- Holds a servo down in the open-topped body of a walking robot, and carries a clip for battery leads.
- Datum: body centre; x sideways, y back, z up.
- The servo's top end is flat at z = 20, x ±10, y −25.5 to 15. Its lead comes up through that face at x = 0, y = 4.75, in a grommet 5.5 wide (x), 3.5 deep (y) and 4 high, and runs off from there.
- Body walls: inner faces at x = ±21, top edges at z = 20, from y = −23.8 to 13. Nuts on those inner faces reach up to z = 8.1.
- Two cable ties, 4.8 mm wide, cross over the top at x = ±9 and pull downward.
- The lead clip sits at x = 4, y = −4, z = 38, on a standoff with a 4.2 mm shank.
- Loads: tie tension and the tug of three thin leads.
- It must lift off once the ties are cut. 20 a year.

The ties supply the clamping force, so this piece only has to spread it over the servo and stay in place. A shallow U of 2 mm 5052 does both, cut flat by laser and bent twice.

The top rests on the servo at z = 20. Its skirts drop inside the body walls. At 41 mm outside width they have 0.5 mm each side, which stops the cap sliding sideways without needing screws. They end at z = 9, just above the nuts at 8.1.

A 9 mm slot runs in from the back edge to the servo's lead, so the cap goes on with the lead already in place. The standoff's 4.2 mm hole ends at x = 6.1, and the nearer tie begins at 6.6, so the two don't meet. That hole is drilled after bending. The sheet is anodised black.

The model, in FreeCAD:

```python
"""Pelvis cap. Two ties draw it down on the mast servo. It carries the post of the leads' clip."""

import FreeCAD as App
import Part
from FreeCAD import Vector

SERVO_H = 40.5
SERVO_NOSE = 10
FACE = SERVO_H / 2
SEAMS = (-10, 8)
SHEET = 2
BEND_R = 2  # one thickness, the least that 5052 takes
FORK_PLAY = 0.3  # gap between the servo's front and the body's front tab, before screws draw the tab in
PELVIS_W = 46
PIVOT_Z, SERVO_FRONT = 10, -25.5
PELVIS_TOP = PIVOT_Z + SERVO_NOSE + SHEET
SERVO_BACK = SERVO_FRONT + SERVO_H
TAB_Y = SERVO_FRONT - FORK_PLAY
PELVIS_FRONT, PELVIS_BACK = TAB_Y + BEND_R, SERVO_BACK - BEND_R
CAP_FOOT = 9
LEAD_SLOT = 9
LEAD_Y = SERVO_FRONT + FACE - SEAMS[0]
CAP_W = PELVIS_W - 2 * SHEET - 1
CLINCH_HOLE = 4.2
CLIP_AT = (4, -4)


def rounded_block(span, top, foot, r):
    """A block from the pelvis's front to its back, its two long top edges rounded."""
    block = Part.makeBox(span, PELVIS_BACK - PELVIS_FRONT, top - foot, Vector(-span / 2, PELVIS_FRONT, foot))
    edges = [
        e for e in block.Edges
        if abs(e.CenterOfMass.z - top) < 1e-6 and abs(abs(e.CenterOfMass.x) - span / 2) < 1e-6
    ]
    return block.makeFillet(r, edges)


def channel(span, web, tips):
    """A bent U: the web's outer face at z = web, the arms down to z = tips, span wide outside."""
    outside = rounded_block(span, web, tips, BEND_R + SHEET)
    inside = rounded_block(span - 2 * SHEET, web - SHEET, tips, BEND_R)
    return outside.cut(inside)


cap = channel(CAP_W, PELVIS_TOP, CAP_FOOT)

web_z = PELVIS_TOP - SHEET
slot_end = Part.makeCylinder(LEAD_SLOT / 2, SHEET, Vector(0, LEAD_Y, web_z))
slot = Part.makeBox(LEAD_SLOT, PELVIS_BACK - LEAD_Y + 1, SHEET, Vector(-LEAD_SLOT / 2, LEAD_Y, web_z))
cap = cap.cut(slot_end.fuse(slot))

clinch_hole = Part.makeCylinder(CLINCH_HOLE / 2, SHEET, Vector(*CLIP_AT, web_z))
cap = cap.cut(clinch_hole)

result = cap.removeSplitter()
Part.show(result)
```
